Above the drawer of a bedside table, a cross member ties together two front legs, 55 mm square and 352 mm apart, and helps to hold down the 36 mm thick top; when the table is lifted by its top, this member carries about 80 N. Taking the underside of the top as datum, the drawer's upper edge runs 29.5 mm below and wants 1.5 mm of gap, and a lower rail, 54 mm deep from 1 mm behind the legs' front faces, has its upper surface 180 mm below. The top goes on after the frame is glued up and can be fixed only from underneath, with a power driver 52 mm across; 3,000 members a year are needed.

The gap above the drawer leaves 28 mm of height, and pine of 54 x 28 mm fills the depth of the legs with its face 1 mm behind theirs. Two dowels at each end, 28 mm apart, stop the rail twisting.

Two screws hold the top, 200 mm apart. Driven straight up, they would put the driver in the way of the lower rail. I lean them 20 degrees toward the front. At the level of the lower rail the driver's axis is then 29 + 180 x tan 20° = 95 mm behind the rail's face. Less about 28 mm for half the driver, that leaves 67 mm, clear of the 54 mm rail.

Counterbores leave 22 mm of wood under each head, so a 45 mm screw reaches 23 mm into the top and stays well below its surface. The rail is sawn to length, bored in a jig and painted, with long edges rounded 1.5 mm.

The part in FreeCAD (millimetres):

```python
"""Upper rail.

x runs along it from its middle, y back from its front face, and z up from its underside; the underside of the top is at z = RAIL_H.
"""

from math import cos, radians
import FreeCAD as App
import Part
from FreeCAD import Vector

BASE_W = 462
LEG = 55
EASE = 1.5
SETBACK = 1
RAIL_H = 28
DOWEL_D = 8
DOWEL_DEPTH = 16
GRIP = 22
HEAD_D = 8
CLEAR_D, RECESS_D, RUN_OUT = 4.5, 10, 1
SINK_LEAD = 0.5  # the countersink begins so far above the screw's head
SCREW_PITCH, FRONT_SCREW_IN = 100, 30  # where the screws enter the top: to each side of the rail's middle, and behind the legs' front faces
TOP_SLANT = 20  # these screws lean, so that a driver clears the lower rail
RAIL_DOWELS = [(y, RAIL_H / 2) for y in (13, 41)]
CROSS_SPAN = BASE_W - 2 * LEG
RAIL_W = LEG - SETBACK
BOTH = (-1, 1)


def screw_hole(joint, slant, through):
    """A counterbored clearance hole through so much wood, for a screw that passes into the next piece at joint."""
    start = through + RECESS_D / 2 + RUN_OUT
    sink_r = HEAD_D / 2 + SINK_LEAD
    sink_z = -GRIP - SINK_LEAD
    sink_depth = sink_r - CLEAR_D / 2
    clear_z = sink_z + sink_depth
    recess = Part.makeCylinder(RECESS_D / 2, start + sink_z, Vector(0, 0, -start))
    sink = Part.makeCone(sink_r, CLEAR_D / 2, sink_depth, Vector(0, 0, sink_z))
    clearance = Part.makeCylinder(CLEAR_D / 2, RUN_OUT - clear_z, Vector(0, 0, clear_z))
    hole = recess.multiFuse([sink, clearance])
    hole.rotate(Vector(0, 0, 0), Vector(1, 0, 0), slant)
    hole.translate(joint)
    return hole


length = CROSS_SPAN
width = RAIL_W
height = RAIL_H
ease = EASE

part = Part.makeBox(length, width, height, Vector(-length / 2, 0, 0))
long_edges = [e for e in part.Edges if abs(e.tangentAt(e.FirstParameter).x) > 0.99]
part = part.makeFillet(ease, long_edges)

for s in BOTH:
    dowel_holes = [
        Part.makeCylinder(DOWEL_D / 2, DOWEL_DEPTH, Vector(s * length / 2, y, z), Vector(-s, 0, 0))
        for y, z in RAIL_DOWELS
    ]
    top_screw_hole = screw_hole(
        Vector(s * SCREW_PITCH, FRONT_SCREW_IN - SETBACK, RAIL_H), TOP_SLANT, RAIL_H / cos(radians(TOP_SLANT))
    )
    part = part.cut(dowel_holes + [top_screw_hole])

result = part
Part.show(result)
```
